- First gear on the motor of a small toy robot: 7,000 rpm at 0.55 mN m, with stalls up to 1.9 mN m.
- Datum: the motor's front face, measured along its shaft.
- Shaft: 2 mm, knurled, ending at 9.5 mm. The motor's fixed boss is 6 mm wide and ends at 1.6 mm.
- It drives a PA6 crown gear at right angles, with 44 face teeth for module 0.5 and 20° pressure angle. The crown gear must turn 4.4 times slower.
- The face teeth lie between 4.0 and 5.5 mm. Their tips are 2.3 mm from the shaft's axis and their roots 3.3 mm.
- Beyond 6.5 mm other gears limit the radius to 2.7 mm, and the space ends at 12.5 mm.
- It is pressed on once, on a line, and its position must come right without a gauge.
- No lubrication is renewed. 60,000 a year.

A ratio of 4.4 on 44 teeth means ten teeth. At module 0.5 so few teeth would be badly undercut, so the profile is shifted outward by 0.3 module. The tip radius becomes 3.15 mm, which leaves 0.15 mm to the crown gear's roots. About 1 mm of plastic remains between tooth root and bore.

Acetal runs well dry against PA6, and moulding forms teeth and bore together.

The teeth run from 2.4 to 6.2 mm. That clears the motor's boss by 0.8 mm and covers the face teeth with margin at both ends.

A slim nose, 3.9 mm thick, continues the bore and closes it at 9.5 mm. The pinion is pushed on until the shaft meets this floor, which sets its position without a gauge. The nose also lengthens the grip. The bore is 0.03 mm under the shaft's size, and the knurl bites into it.

CAD program (build123d, mm):

```python
"""Motor pinion."""

import math
from functools import cache
from build123d import *

HUB_TIGHT = 0.03
MODULE, THINNING, SHIFT = 0.5, 0.05, 0.3
PINION = 10
MOTOR_SHAFT = (2, 9.5)
PINION_FACE = (2.4, 6.2)


def slope(degrees):
    return math.tan(math.radians(degrees))


def closed(arcs):
    """A face from arcs (start, middle, end), or sharp corners, joined by straight lines."""
    edges = []
    for this, following in zip(arcs, arcs[1:] + arcs[:1]):
        if len(this) == 3:
            edges.append(Edge.make_three_point_arc(*this))
        edges.append(Edge.make_line(this[-1], following[0]))
    return Face(Wire(edges))


def boss(x, y, d, z0, z1, draft=0, plane=Plane.XY, mode=Mode.ADD):
    """A round feature of diameter d at z0, narrowing toward z1."""
    at = Plane(plane.from_local_coords((x, y, z0)), plane.x_dir, plane.z_dir * math.copysign(1, z1 - z0))
    high = abs(z1 - z0)
    add(Solid.make_cone(d / 2, d / 2 - high * slope(draft), high, at) if draft else Solid.make_cylinder(d / 2, high, at), mode=mode)


def bore(x, y, d, z0, z1, draft=0, plane=Plane.XY):
    boss(x, y, d, z0, z1, draft, plane, Mode.SUBTRACT)


def polar(r, degrees):
    return Vector(r * math.cos(math.radians(degrees)), r * math.sin(math.radians(degrees)))


def half_tooth(count, shift, r):
    """Half the angle, in degrees, that an involute tooth fills at radius r."""
    pitch, involute = MODULE * count / 2, lambda a: math.tan(a) - a
    thick = MODULE * (math.pi / 2 + 2 * shift * slope(20)) - THINNING
    return math.degrees(thick / 2 / pitch + involute(math.radians(20)) - involute(math.acos(min(pitch * math.cos(math.radians(20)) / r, 1))))


def spur(count, z0, z1, shift=0):
    """Adds spur teeth between two faces; a tooth points along +X."""
    pitch = MODULE * count / 2
    root, tip = pitch + MODULE * (shift - 1.25), pitch + MODULE * (shift + 1)
    start, arcs = max(root, pitch * math.cos(math.radians(20))), []
    for k in range(count):
        rising, falling = ([polar(r, 360 * k / count + hand * half_tooth(count, shift, r)) for r in (start, (start + tip) / 2, tip)] for hand in (-1, 1))
        feet = [[polar(root, 360 * k / count + hand * half_tooth(count, shift, start))] for hand in (-1, 1)] if start > root + 0.05 else []
        arcs += feet[:1] + [rising, falling[::-1]] + feet[1:]
    extrude(Pos(0, 0, z0) * closed(arcs), z1 - z0, dir=(0, 0, 1))


def blind(d, z0, z1):
    """A bore on the axis with a lead-in at z0."""
    bore(0, 0, d, z0, z1)
    bore(0, 0, d + 0.5, z0, z0 + 0.25, 45)


@cache
def make_motor_pinion():
    """Pressed on until the shaft's end meets the floor of its closed nose"""
    with BuildPart() as part:
        spur(PINION, *PINION_FACE, SHIFT)
        boss(0, 0, 3.9, PINION_FACE[1], MOTOR_SHAFT[1] + 1.2, 0.5)
        blind(MOTOR_SHAFT[0] - HUB_TIGHT, PINION_FACE[0], MOTOR_SHAFT[1])
    return part.part


result = make_motor_pinion()
```
